Four carbon tubes, 40 mm outside, meet at right angles in the middle of a spraying quadcopter, their inner ends 32 mm from the centre, and this piece is the upper half of the joint that grips them. With z = 0 on the tube axes, the lower half offers M4 threads 52 mm out along each tube and 28 mm to either side, a ring with an M3 thread sits inside each tube 42 mm out and is reached from above, and an electronics plate lies on top at z = 24, held by four M3 screws, each 59 mm out along a tube and 9 mm to its left. Every tube brings up to 150 N of lift, acting 750 mm from the centre, the leads for all arms pass through the middle, and we need 1,000 a year for wet, chemical-laden air.

The piece must hold four tubes square against a large bending moment and still leave its middle open. I mill it from 6061-T6 and anodise it.

It is a cross 130 mm over its ends, with 40 mm bores both ways. Its lower face is 8 mm above the tube axes, so the halves never touch and the screws squeeze only the tubes. Above a tube the wall is 4 mm. The flanks slope at 45 degrees up to the flat top.

At the clamp's edge the moment is 150 N x 0.685 m = 103 N m. A tube bears over 33 mm, so the couple is roughly 103 / 0.022 = 4.7 kN, shared by two M4 screws in lugs close beside it. The lugs are 6.5 mm thick.

A 36 mm eye lets the leads through. Countersunk M3 holes 42 mm out reach the rings, and the plate's four holes are tapped.

CAD program (build123d, mm):

```python
"""Upper cross."""

from build123d import *

TUBE_D = 40
CLEAR = {3: 3.4, 4: 4.5}
SINK_D = 6.72
X, Y, Z = Vector(1, 0, 0), Vector(0, 1, 0), Vector(0, 0, 1)
CUT = Mode.SUBTRACT
CROSS_REACH, CROSS_HALF, CROSS_FILLET, CROSS_EYE = 65, 22, 12, 36
CROSS_SPLIT, CROSS_LUG_TOP, CROSS_SHOULDER, CROSS_TOP = 8, 14.5, 15, 24
LUG_AT, LUG_SIDE, LUG_R, LUG_FILLET = 52, 28, 5, 3.2
PIN_AT = 42
DECK_SCREW = (59, 9)


def polar(r, angle, z=0):
    return Vector(r, 0, z).rotate(Axis.Z, angle)


def outline(points, plane=Plane.XY):
    """A closed polygon; a third number rounds that corner."""
    with BuildSketch() as sketch:
        turn = sum(a[0] * b[1] - a[1] * b[0] for a, b in zip(points, [*points[1:], points[0]]))
        Polygon(*[p[:2] for p in (points if turn > 0 else points[::-1])], align=None)
        for p in points:
            if len(p) > 2:
                fillet(sketch.vertices().sort_by_distance((p[0], p[1], 0))[0], p[2])
    return plane * sketch.sketch


def rod(d, start, way, length, mode=Mode.ADD, end_d=None):
    plane = Plane(start, z_dir=way)
    add(Solid.make_cone(d / 2, end_d / 2, length, plane) if end_d else Solid.make_cylinder(d / 2, length, plane), mode=mode)


def hole(d, start, way, length, end_d=None):
    rod(d, start, way, length, CUT, end_d)


def sunk_hole(start, way, length, sink=0.0):
    """A clearance hole for an M3 countersunk screw whose head lies sink under start."""
    hole(SINK_D + 2 * sink, start, way, sink + (SINK_D - CLEAR[3]) / 2, CLEAR[3])
    hole(CLEAR[3], start, way, length)


def brick(x0, x1, y0, y1, z0, z1, mode=Mode.ADD):
    add(Solid.make_box(x1 - x0, y1 - y0, z1 - z0, Plane((x0, y0, z0))), mode=mode)


def cross_plan(reach):
    corner = [(reach, -CROSS_HALF), (reach, CROSS_HALF), (CROSS_HALF, CROSS_HALF, CROSS_FILLET)]
    return outline([(c * x - s * y, s * x + c * y, *r) for c, s in ((1, 0), (0, 1), (-1, 0), (0, -1)) for x, y, *r in corner])


def cross_lugs():
    return [Vector(LUG_AT, s * LUG_SIDE).rotate(Axis.Z, a) for a in range(0, 360, 90) for s in (1, -1)]


def cross_half():
    with BuildPart() as half:
        extrude(Plane.XY.offset(CROSS_SHOULDER) * cross_plan(CROSS_REACH + 20), CROSS_TOP - CROSS_SHOULDER, taper=45)
        brick(-CROSS_REACH, CROSS_REACH, -CROSS_REACH, CROSS_REACH, 0, CROSS_TOP, Mode.INTERSECT)
        extrude(Plane.XY.offset(CROSS_SPLIT) * cross_plan(CROSS_REACH), CROSS_SHOULDER - CROSS_SPLIT)
        with BuildSketch(Plane.XY.offset(CROSS_SPLIT)) as lugs:
            add(cross_plan(CROSS_REACH))
            with PolarLocations(LUG_AT, 4):
                SlotCenterToCenter(2 * LUG_SIDE, 2 * LUG_R, rotation=90)
            fillet([v for v in lugs.vertices() if abs(abs(max(abs(v.X), abs(v.Y)) - LUG_AT) - LUG_R) < 0.01 and abs(min(abs(v.X), abs(v.Y)) - CROSS_HALF) < 0.01], LUG_FILLET)
        extrude(amount=CROSS_LUG_TOP - CROSS_SPLIT)
        for way in (X, Y):
            hole(TUBE_D, way * -CROSS_REACH, way, 2 * CROSS_REACH)
        hole(CROSS_EYE, (0, 0, 0), Z, CROSS_TOP)
    return half.part


with BuildPart() as half:
    add(cross_half())
    for p in cross_lugs():
        hole(CLEAR[4], p, Z, CROSS_TOP)
    for a in range(0, 360, 90):
        sunk_hole(polar(PIN_AT, a, CROSS_TOP), -Z, 6)
        hole(3, Vector(*DECK_SCREW, CROSS_TOP).rotate(Axis.Z, a), -Z, 9)

result = half.part
```
